Join a potentiometer's shaft to the brass output gear above it, so that the sensor reads the gear's angle with no play.

Zero is the mouth of the gear's socket. The socket is 4.8 mm across and 2.4 deep, with one keyway 1.5 mm wide, reaching 3.2 mm from the axis and 2.1 deep. The shaft is plastic, 3.0 mm in diameter, and comes up from below to 2.1 mm. A flat 0.8 mm from its axis faces away from the keyway and starts 0.5 mm below the mouth.

Only the potentiometer's light friction has to be turned, over 180°, next to greased gears. The fit in the gear is permanent; the shaft is pushed in by hand, and a wrong position must be impossible. 50,000 a year.

The load is next to nothing, so play and position decide the shape. Acetal gives a little under a press fit, and a mould makes key, flat and ribs in one shot.

The outside is 4.88 mm, a press of 0.08 in the socket, with its leading edge chamfered. One key, 1.45 mm wide, lies opposite the flat of the bore, so gear and sensor can meet in one position only. The key ends at 3.0 mm radius; the 0.2 mm left in the keyway is room for the mark of the gate at its tip.

As moulded, the bore is 0.04 mm clear of the shaft all round. The press into the stiff brass takes 0.04 mm a side off the outside, and the bore closes by about as much, so that gap is gone before the shaft comes. Four crush ribs take out the play, two on the flat and two on the round. Each is moulded to bite 0.05 mm, and bites about 0.09 mm once the coupler is in the gear; the push by hand has to be tried in that state. The ribs come out of the wall 0.37 mm inside the mouth and slope to their full height at 0.55 mm, so the shaft finds its way in.

The coupler is 2.1 mm long, as deep as the keyway.

The part in CadQuery (millimetres):

```python
"""Coupler."""

import math
import cadquery as cq

LEAD_IN = 0.15
CRUSH_R, CRUSH = 0.4, 0.05  # moulded crush ribs: radius, and half the interference across them
SOCKET_D = 4.8
COUPLER_L = 2.1
COUPLER_PRESS = 0.08
KEY_W = 1.5
KEY_TIP_R = 3.0
POT_SHAFT_D = 3.0
POT_FLAT = 0.7
FIT = 0.05


def flatted(d, flat):
    x = flat - d / 2
    y = math.sqrt((d / 2) ** 2 - x**2)
    return cq.Workplane("XY").moveTo(x, -y).threePointArc((d / 2, 0), (x, y)).close()


def crush_rib(length):
    """A round rib from z = 0, pointed at its top as a lead-in."""
    return (
        cq.Workplane("XZ")
        .polyline([(0, 0), (CRUSH_R, 0), (CRUSH_R, length - CRUSH_R), (CRUSH_R / 2, length), (0, length)])
        .close()
        .revolve(360, (0, 0, 0), (0, 1, 0))
    )


def make_coupler():
    """Its key lies opposite the flat of its bore, so that it fits one way; crush ribs take out its play on the potentiometer's shaft."""
    key = cq.Workplane("XY").box(KEY_TIP_R, KEY_W - FIT, COUPLER_L, centered=(False, True, False))
    coupler = (
        cq.Workplane("XY")
        .circle((SOCKET_D + COUPLER_PRESS) / 2)
        .extrude(COUPLER_L)
        .union(key)
        .faces(">Z")
        .edges()
        .chamfer(LEAD_IN)
        .cut(flatted(POT_SHAFT_D + COUPLER_PRESS, POT_FLAT).extrude(COUPLER_L))
    )
    rib = crush_rib(COUPLER_L - LEAD_IN).rotate((0, 0, 0), (1, 0, 0), 180)
    rib_x = POT_FLAT - POT_SHAFT_D / 2 + CRUSH - CRUSH_R
    rib_r = POT_SHAFT_D / 2 - CRUSH + CRUSH_R
    for side in (-1, 1):
        angle = math.radians(side * 45)
        coupler = coupler.union(rib.translate((rib_x, side * POT_SHAFT_D / 4, COUPLER_L)))
        coupler = coupler.union(rib.translate((rib_r * math.cos(angle), rib_r * math.sin(angle), COUPLER_L)))
    return coupler


result = make_coupler()
```
